- This part carries a key clamp on two roller rails over 55 mm of travel. It also leads the clamp's contact signal to a ground wire underneath.
- Datum: middle of the part; x across, y along the travel, z up from the rails' lower face.
- Moving rails: 75 mm long, x ±26 to ±34.3, top at z 8. M4 threads at x ±29.5, y -25, 0, 25.
- Drive nut's block: top at z 3, M4 threads at x -16, y -8 and 4.
- Ground wire: in a trough of the bed below, x -1 to 23, floor at z -4.
- Clamp seat above: underside at z 17.5, x ±47, y -31 to 40, M3 holes at (±44, -26), (±44, 36).
- A fixed chip sheet, 80.5 mm wide, passes through at z 15.75 to 16.75 and must not be touched.
- The fixed rail on the right is adjustable. Its screws, at x 40.5 and, with the table at 0, y -9.5, 15.5 and 40.5, are tightened from above once this part is on. The table travels from -12 to 43.
- A wall stands 45 mm ahead of the middle at the front end of travel, and another 41.5 mm behind it at the rear end. The opening round the table leaves x ±48 free.
- Loads: 40 N at z 49; 500 N from the nut at z -16 if it stalls.
- Needed: 1,500 a year, among brass chips.

The signal path decides the finish: anodising would insulate, so the 6061 stays bare. A tapped M3 hole under the tongue takes the ground wire.

A tongue 52 mm wide fits between the moving rails and places them. It is milled in one set-up with both rail seats, which keeps them parallel. The blank is 94 x 80 mm.

The chip sheet needs a tunnel. It is 82 mm wide and 2.5 mm deep, which leaves 0.75 mm around a 1 mm sheet. Two ridges, 6 mm wide, remain at the sides and carry the clamp seat. Under the tunnel the plate is still at least 6.5 mm thick over the rails.

The heads of the M4 rail screws sink to z 11, those of the nut block to z 9, so none rises into the tunnel.

One 4.5 mm hole at x 40.5 lets a key through. As the table travels, it passes over each of the fixed rail's screws in turn, so one hole is enough.

CAD program (OpenSCAD, mm):

```openscad
// Y table.

$fn = 96;
eps = 0.01;

CLEAR = 4.5;  // M4
COUNTERBORE = 8;
RAIL_IN = 26;
RAIL_OUT = 44;
RAIL_HEIGHT = 8;
RAIL_HOLE = 3.5;
RAIL_PITCH = 25;
RAIL_MIDDLE = (RAIL_IN + RAIL_OUT) / 2;
RELIEF = 0.5;
TONGUE = 3;
SLIDE_SEAT = 11;
BLOCK_SEAT = 9;
SCREW_X = -16;
CORNER = 5.5;
FLANGE = 4;
NUT_HOME = 14;
BLOCK_LENGTH = 22;
BLOCK_HOLES = 12;
Y_RANGE = [-12, 43];
Y_FACE = -48;
FROM_HOME = -Y_RANGE[0];
RAIL_LENGTH = 75;
SLIDE_LENGTH = 80;
SLIDE_AT = 43;
KEY_HOLES = [0];  // from the slide's middle: as it travels, they pass over every screw of the adjustable rail
BLOCK_AT = NUT_HOME + FROM_HOME + FLANGE;
TABLE_HALF = 47;
TUNNEL_HALF = 41;
TUNNEL_FLOOR = 15;
TUNNEL_TOP = 17.5;
SEAT_SCREWS = [for (x = [-44, 44], y = [-31, 31]) [x, y]];
GROUND_AT = [20, -38];  // under the table

// The holes of a rail, from its middle.
rail_row = [for (k = [0 : floor(RAIL_LENGTH / RAIL_PITCH) - 1]) (k + 0.5) * RAIL_PITCH - RAIL_LENGTH / 2];
rail_holes = [for (side = [-1, 1], y = rail_row) [side * (RAIL_IN + RAIL_HOLE), y]];
block_holes = [for (k = [-1, 1]) [SCREW_X, BLOCK_AT + (BLOCK_LENGTH + k * BLOCK_HOLES) / 2 - SLIDE_AT]];

// Points of the carriage, from the slide's middle.
function spots(points) = [for (p = points) [p[0], p[1] - Y_FACE - SLIDE_AT]];

// A whole outline from its right half.
function both(half) = concat(half, [for (k = [len(half) - 1 : -1 : 0]) [-half[k][0], half[k][1]]]);

module drill(places, d, bottom, top) {
    for (p = places)
        translate([p[0], p[1], bottom])
            cylinder(d = d, h = top - bottom);
}

module counterbore(places, seat) {
    drill(places, COUNTERBORE, seat, TUNNEL_TOP + eps);
    drill(places, CLEAR, TONGUE - eps, TUNNEL_TOP + eps);
}

// A plate with a tongue between the moving rails, and holes for the key that locks the adjustable rail once it is preloaded.
module slide_blank() {
    difference() {
        rotate([90, 0, 0])
            linear_extrude(SLIDE_LENGTH, center = true)
                polygon(both([
                    [RAIL_IN, TONGUE],
                    [RAIL_IN, RAIL_HEIGHT],
                    [RAIL_MIDDLE, RAIL_HEIGHT],
                    [RAIL_MIDDLE, RAIL_HEIGHT + RELIEF],
                    [TABLE_HALF, RAIL_HEIGHT + RELIEF],
                    [TABLE_HALF, TUNNEL_TOP]
                ]));
        counterbore(rail_holes, SLIDE_SEAT);
        counterbore(block_holes, BLOCK_SEAT);
        drill([for (y = KEY_HOLES) [RAIL_OUT - RAIL_HOLE, y]], 4.5, RAIL_HEIGHT + RELIEF - eps, TUNNEL_TOP + eps);
    }
}

difference() {
    slide_blank();
    translate([-TUNNEL_HALF, -SLIDE_LENGTH / 2 - eps, TUNNEL_FLOOR])
        cube([2 * TUNNEL_HALF, SLIDE_LENGTH + 2 * eps, TUNNEL_TOP - TUNNEL_FLOOR + eps]);
    // frees the key hole
    drill([for (y = KEY_HOLES) [TUNNEL_HALF + 2 - CORNER, y]], 2 * CORNER, TUNNEL_FLOOR, TUNNEL_TOP + eps);
    drill(spots(SEAT_SCREWS), 3, RAIL_HEIGHT + RELIEF - eps, TUNNEL_TOP + eps);
    drill(spots([GROUND_AT]), 3, TONGUE - eps, TUNNEL_FLOOR + eps);
}
```
